- Finishes the front end of a guide tube inside a robot's forearm, where a 14 mm torch cable comes out and flexes constantly.
- The aluminium tube is 55 mm outside and 50 mm inside. It ends 14 mm in front of the forearm's wall and passes through an 80 mm hole in it.
- That hole must be closed against dust and spatter. A 6 mm foam ring, to be pressed to 4 mm, lies on the wall round the tube.
- The 50 mm passage must stay free.
- Room: 94 mm between the fork's sides.
- It is removed from the front when the tube is serviced.
- Quantity: 400 a year.

One ring can do both jobs: press the foam and cover the tube's sharp end. I turn it from acetal, which is smooth, doesn't wear the cable's jacket and needs no lubricant.

The outside is 90 mm, so it presses the foam on a band 5 mm wide round the 80 mm hole and still passes between the fork's sides. A 55.3 mm bore, 10 mm deep, slips over the tube until its end meets a lip. With the tube ending 14 mm from the wall, that stop leaves exactly 4 mm for the foam.

The lip is 5 mm thick and has the tube's own 50 mm bore, so nothing narrows the passage. Its mouth has a 3 mm chamfer where the cable leans on it.

A radial M4 thread, halfway along the bore, takes a set screw that holds the ring against the foam. Loosening it frees the collar.

CAD program (FreeCAD, mm):

```python
"""Tube collar."""

import FreeCAD as App
import Part
from FreeCAD import Vector

LEAD = 0.5

MOUTH_D = 80
GUIDE_STOCK = 55
GUIDE_BORE = 50
NOSE_R = MOUTH_D / 2 + 5
NOSE_SEAT = 10
NOSE_END = 15
# (radius, level), with the chamfers drawn in
TUBE_COLLAR_RING = [
    (GUIDE_STOCK / 2 + 0.15, 1),
    (GUIDE_STOCK / 2 + 0.15 + 1, 0),
    (NOSE_R - LEAD, 0),
    (NOSE_R, LEAD),
    (NOSE_R, NOSE_END - 3),
    (NOSE_R - 3, NOSE_END),
    (GUIDE_BORE / 2 + 3, NOSE_END),
    (GUIDE_BORE / 2, NOSE_END - 3),
    (GUIDE_BORE / 2, NOSE_SEAT),
    (GUIDE_STOCK / 2 + 0.15, NOSE_SEAT),
]

points = [Vector(r, 0, level) for r, level in TUBE_COLLAR_RING]
profile = Part.Face(Part.makePolygon(points + points[:1]))
ring = profile.revolve(Vector(0, 0, 0), Vector(0, 0, 1), 360)

# M4 thread through the -Y wall, started 1 mm outside the ring
depth = NOSE_R - GUIDE_STOCK / 2 + 0.1
collar_thread = Part.makeCylinder(4 / 2, depth + 1, Vector(0, -NOSE_R - 1, NOSE_SEAT / 2), Vector(0, 1, 0))

result = ring.cut(collar_thread)
Part.show(result)
```
